This piece is the visible front of a toy robot's ball-shaped eye, and a pupil is printed on it. It closes a back half along a flat seam through the ball's centre, 45 mm across, with a flat base 17.5 mm below that centre. A peg 15.6 mm across and 18 mm long enters through the base, its axis in the seam. The back half alone grips the peg, with two rings that reach 9.7 mm across the seam, 3.5 and 12.5 mm below the centre. At 9 mm above the centre the back half has a 2.2 mm socket 13 mm to the left and a 2.0 mm pin, 2.5 mm long, 13 mm to the right, seen from the front with the base down. Children pull and drop the eye. Make 100,000 a year.

Since the back half does all the gripping, the front only has to close the ball, stay clear of the peg and give a smooth dome to print on.

It is an ABS shell with a 1.8 mm wall, injection moulded with its parting at the seam, so that no line crosses the pupil. The opening in the base has a radius of 8.3 mm, which leaves 0.5 mm round the peg, and the hollow behind it has ample room for the rings.

A 2.0 mm pin and a 2.2 mm socket match those of the back half. Crossed fins brace the pin's long post down to the dome. The front also carries the energy director for the ultrasonic weld, 0.6 mm wide and 0.4 mm high, in the middle of the wall. It runs round the dome but stops at the base, where the peg's opening breaks the seam.

The model, in CadQuery:

```python
"""Eye front. The pupil is printed on this half, and it carries the director."""

from math import acos, degrees, radians, tan
import cadquery as cq

HOLE_D = 16  # the peg's opening, before BREAK widens it all round
BREAK = 0.3  # a broken edge
WALL = 1.8
DRAFT = 0.7
SLANT = tan(radians(DRAFT))
FIT_PLAY = 0.1  # all round a piece that another only locates
DIRECTOR_W, DIRECTOR_H = 0.6, 0.4  # energy director: drawn as moulded, it melts away in the weld
PIN_D, PIN_L = 2.2, 2.5  # locating pins
PIN_POST_D, PIN_BOSS_D = 2.6, 4.2
PIN_FIN_L, PIN_FIN_T = 6, 1.2  # crossed fins that brace a post
EYE_D, EYE_H = 45, 17.5  # ball, and its centre over the base
EYE_PINS_AT, EYE_PIN_HOLE_L = (9, 13), 11.5
BALL_POLES = 105  # turn about Y; both lie in what is cut away


def turned(points, arc=360):
    """The profile (radius, height) revolved about Z."""
    return cq.Workplane("XZ").polyline(points).close().revolve(arc, (0, 0, 0), (0, 1, 0))


def ball(r):
    return cq.Workplane("XY").sphere(r).rotate((0, 0, 0), (0, 1, 0), BALL_POLES)


def tube(d, bottom, top):
    """A boss that hangs from a ceiling at top; d is its diameter at the free end."""
    r = d / 2 + (top - bottom) * SLANT
    return turned([(0, bottom), (d / 2, bottom), (r, top), (0, top)])


def fin(length, width, height):
    """A fin that widens upward by the draft on all sides."""
    grow = 2 * height * SLANT
    return (
        cq.Workplane("XY")
        .rect(length, width)
        .workplane(offset=height)
        .rect(length + grow, width + grow)
        .loft()
    )


def ring_director(r, arc):
    """An energy director that hangs under the seam z = 0, round the Z axis, from the X axis on."""
    return turned([(r - DIRECTOR_W / 2, 0), (r, -DIRECTOR_H), (r + DIRECTOR_W / 2, 0)], arc)


def locating_pins(place, ceiling, depth):
    """A pin on one side of the X axis and a socket on the other; the back half has the same, and fits when turned over."""
    x, y = place
    pin, hole = PIN_D / 2 - FIT_PLAY, PIN_D / 2
    post = (
        tube(PIN_POST_D, 0, ceiling)
        .union(fin(PIN_FIN_L, PIN_FIN_T, ceiling))
        .union(fin(PIN_FIN_T, PIN_FIN_L, ceiling))
        .union(turned([(0, -PIN_L), (pin - BREAK, -PIN_L), (pin, BREAK - PIN_L), (pin, 0), (0, 0)]))
    )
    socket = tube(PIN_BOSS_D, 0, ceiling).cut(
        turned([(0, 0), (hole, 0), (hole, PIN_L), (hole - depth * SLANT, depth), (0, depth)])
    )
    return post.translate((x, y, 0)).union(socket.translate((x, -y, 0)))


def eye_dome(inset):
    """Half a ball over z = 0, flat toward -X, where the peg enters."""
    base = inset - EYE_H
    keep = (
        cq.Workplane("XZ")
        .polyline([(base, 0), (EYE_D, 0), (EYE_D, EYE_D), (base + EYE_D * SLANT, EYE_D)])
        .close()
        .extrude(EYE_D, both=True)
    )
    return ball(EYE_D / 2 - inset).intersect(keep)


def eye_shell():
    opening = cq.Workplane("YZ").circle(HOLE_D / 2 + BREAK).extrude(-EYE_D)
    pins = locating_pins(EYE_PINS_AT, EYE_D / 2, EYE_PIN_HOLE_L).intersect(ball((EYE_D - WALL) / 2))
    return eye_dome(0).cut(eye_dome(WALL)).cut(opening).union(pins)


r = (EYE_D - WALL) / 2
to_base = degrees(acos((WALL - EYE_H) / r))
director = ring_director(r, 2 * to_base).rotate((0, 0, 0), (0, 0, 1), -to_base)

result = eye_shell().union(director)
```
